Sausage stuffer users change filling tubes by hand, and this part clamps the tube to the outlet spigot. Distances are from the spigot's end face.

- The spigot has an M56 × 2 outside thread, running 20 mm back from its end.
- The tube's flange, 52 mm across and 1 mm thick, lies on the end face. The cone in front of it is 42 mm across at its root.
- The flange must be centred and pressed metal to metal, as there is no other seal.
- Meat at up to 0.35 MPa pushes the tube off with about 740 N.
- Greasy hands must be able to tighten and loosen it without tools.
- The cylinder's wall stands 20 mm behind the end face, from 35 mm above the spigot's axis upward.
- It is washed after each use, with salt about.
- Yearly number: 3,000.

Greasy hands need something to push against, so the nut has three lobes reaching 46 mm from its axis. They are forged with the body in 304, which gives them strength and smooth, rounded shapes to polish. The sides have 5 degrees of draft for the dies. The lobes sweep back 5 mm but stay well ahead of the cylinder's wall. Left sharp, the edges of their front and back faces would be about 70 degrees at the back of the tips and could cut a hand that slips. So they are rounded to 1 mm, in the die at the front and by grinding after trimming at the back.

The bore is machined. A 3 mm lip with a 48 mm hole passes the cone and bears on the outer 2 mm of the flange. At 740 N that is 2.4 MPa. Behind the lip a recess of 52.4 mm centres the flange. It is 0.7 mm deep, less than the flange's 1 mm, so the nut always clamps the flange before it can touch the spigot.

A relief lets the threading tool run out, and 12 mm of M56 × 2 thread follows. The whole nut is 20 mm long, with a 64 mm barrel.

The model, in CadQuery:

```python
"""Locking nut."""

from math import hypot, radians, tan
import cadquery as cq

THREAD_D = 56
NUT_D, NUT_L, NUT_LIP, NUT_HOLE, NUT_RECESS, NUT_RELIEF, NUT_DRAFT = 64, 20, 3, 48, 0.7, 4.15, 5
LOBE_R, LOBE_W, LOBE_ROOT, LOBE_BLEND, LOBE_T, LOBE_SWEEP, LOBE_ANGLE, LOBE_EDGE_R = 46, 19, 56, 12, 4, 6, 52, 1
CONE_FLANGE_D = 52


def turned(*points):
    """Solid of revolution about z, from (diameter, z) corners."""
    return (
        cq.Workplane("XZ")
        .polyline([(d / 2, z) for d, z in points])
        .close()
        .revolve(360, (0, 0, 0), (0, 1, 0))
    )


def lobe_plate():
    """Thin plate with the outline of the lobes; its top face lies at the back of the nut."""
    back = (0, 0, -NUT_L)
    plate = cq.Workplane("XY", origin=back).circle(NUT_D / 2 + 1.5).extrude(-1)
    lobe = (
        cq.Workplane("XY", origin=back)
        .polyline([(0, -LOBE_ROOT / 2), (LOBE_R, -LOBE_W / 2), (LOBE_R, LOBE_W / 2), (0, LOBE_ROOT / 2)])
        .close()
        .extrude(-1)
    )
    for i in range(3):
        plate = plate.union(lobe.rotate((0, 0, 0), (0, 0, 1), i * 120))
    plate = plate.edges("|Z").filter(lambda e: hypot(e.Center().x, e.Center().y) > LOBE_R).fillet(3)
    plate = plate.edges("|Z").filter(lambda e: hypot(e.Center().x, e.Center().y) < NUT_D / 2 + 2).fillet(LOBE_BLEND)
    return plate.rotate((0, 0, 0), (0, 0, 1), LOBE_ANGLE)


def nut_disc():
    """Barrel and a swept-back flange, from which the lobes are cut; the front face is z = 0."""
    barrel, front, reach, draft = NUT_D / 2, NUT_D / 2 - 2, LOBE_R + 3, tan(radians(NUT_DRAFT))
    section = (
        cq.Sketch()
        .polygon([(0, 0), (0, -NUT_L), (barrel - (NUT_L - LOBE_T) * draft, -NUT_L), (barrel, -LOBE_T - 1),
                  (reach, -LOBE_T - LOBE_SWEEP), (reach, -LOBE_SWEEP), (front, 0), (0, 0)])
        .vertices(cq.selectors.NearestToPointSelector((barrel, -LOBE_T - 1, 0)))
        .fillet(2)
        .reset()
        .vertices(cq.selectors.NearestToPointSelector((front, 0, 0)))
        .fillet(8)
        .reset()
    )
    return cq.Workplane("XZ").placeSketch(section).revolve(360, (0, 0, 0), (0, 1, 0))


def nut_forging():
    lobes = (
        cq.Workplane("XY", origin=(0, 0, -NUT_L))
        .add(lobe_plate().faces(">Z").wires().vals())
        .toPending()
        .offset2D((NUT_L - LOBE_T - LOBE_SWEEP) * tan(radians(NUT_DRAFT)))
        .extrude(NUT_L, taper=NUT_DRAFT, combine=False)
    )
    nut = nut_disc().intersect(lobes)
    # The lobes' front and back edges are rounded; the fillets run on along the rim between the lobes
    edges = nut.edges().filter(lambda e: e.geomType() != "LINE" and hypot(e.Center().x, e.Center().y) > NUT_D / 2 + 4)
    return edges.fillet(LOBE_EDGE_R)


recess, step, relief = CONE_FLANGE_D + 0.4, NUT_LIP + NUT_RECESS, NUT_LIP + NUT_RECESS + NUT_RELIEF  # the recess centres the nozzle
bore = turned((0, 0), (NUT_HOLE, 0), (NUT_HOLE, -NUT_LIP), (recess, -NUT_LIP), (recess, -step), (THREAD_D + 0.6, -step), (THREAD_D + 0.6, -relief), (THREAD_D, -relief),
              (THREAD_D, -NUT_L), (0, -NUT_L))  # M56 x 2 with its relief

result = nut_forging().cut(bore)
```
